The cover of our sealed transformer tank is bolted down on a rubber gasket. This part lies on the rim at each short end of the tank and stops the cover, so that the gasket is squeezed by a quarter however hard the bolts are pulled.

Measure outward from the tank's inner end face:
- rim: flat steel, 0 to 50 mm
- gasket: 2 to 16 mm, 8 mm thick when free
- cover bolts: five M10 at 35.5 mm, 79 mm apart, the middle one on the tank's centre line

The same kind of stop runs along both long sides. Those two pass through the corners, and their inner edges are 446 mm apart. The end stop fills the space between them.

The squeezed rubber must have room to spread. The joint stands outdoors and must hold oil at up to 35 kPa. Yearly need: 1,200, two for each of 600 tanks.

A quarter off an 8 mm gasket leaves 6 mm, so the stop is 6 mm thick. Flat steel bar of 25 × 6 mm gives that height without machining its faces. It is sawn to 446 mm to fill the space between the long stops, drilled, stitch-welded to the rim and painted with the tank. S235 suits the weld to a steel rim.

The bar lies from 21 to 46 mm outside the tank's inner face. Rubber keeps its volume, so the 14 mm gasket spreads to 14 × 8 / 6 = 18.7 mm, or 2.3 mm more on each side. The 5 mm gap beside it leaves 2.7 mm over. On the outside, 4 mm of rim stays free for the weld.

The bolts pass through the bar itself. The cover is therefore supported right at each bolt and cannot be bent down over an edge. The five holes are 12 mm for M10, which takes up errors between rim and cover.

The part in build123d (millimetres):

```python
"""End stop strip."""

from build123d import *

TANK_L, TANK_W, TANK_T = 876, 416, 6
INNER_L, INNER_W = TANK_L - 2 * TANK_T, TANK_W - 2 * TANK_T
STOP_W, STOP_T, STOP_OFFSET = 25, 6, 21  # flat bar under the cover bolts, which limits the gasket's squeeze
BOLTS_X, BOLT_PITCH_X, BOLTS_Y, BOLT_PITCH_Y = 12, 85, 7, 79
BOLT_HOLE = 12
BOLT_X = (BOLTS_X - 1) * BOLT_PITCH_X / 2
ON_EDGE = (Align.CENTER, Align.MIN)


def bolted_bar(length, width, thickness, inner_y, holes, pitch, hole_y):
    """Flat bar along x with a row of the cover bolts' holes; the tank's inner face is y = 0."""
    with BuildPart() as bar:
        with BuildSketch():
            with Locations((0, inner_y)):
                Rectangle(length, width, align=ON_EDGE)
            with Locations((0, hole_y)), GridLocations(pitch, 0, holes, 1):
                Circle(BOLT_HOLE / 2, mode=Mode.SUBTRACT)
        extrude(amount=thickness)
    return bar.part


width = STOP_W
thickness = STOP_T
inner_y = STOP_OFFSET

result = bolted_bar(INNER_W + 2 * inner_y, width, thickness, inner_y, BOLTS_Y - 2, BOLT_PITCH_Y, BOLT_X - INNER_L / 2)
```
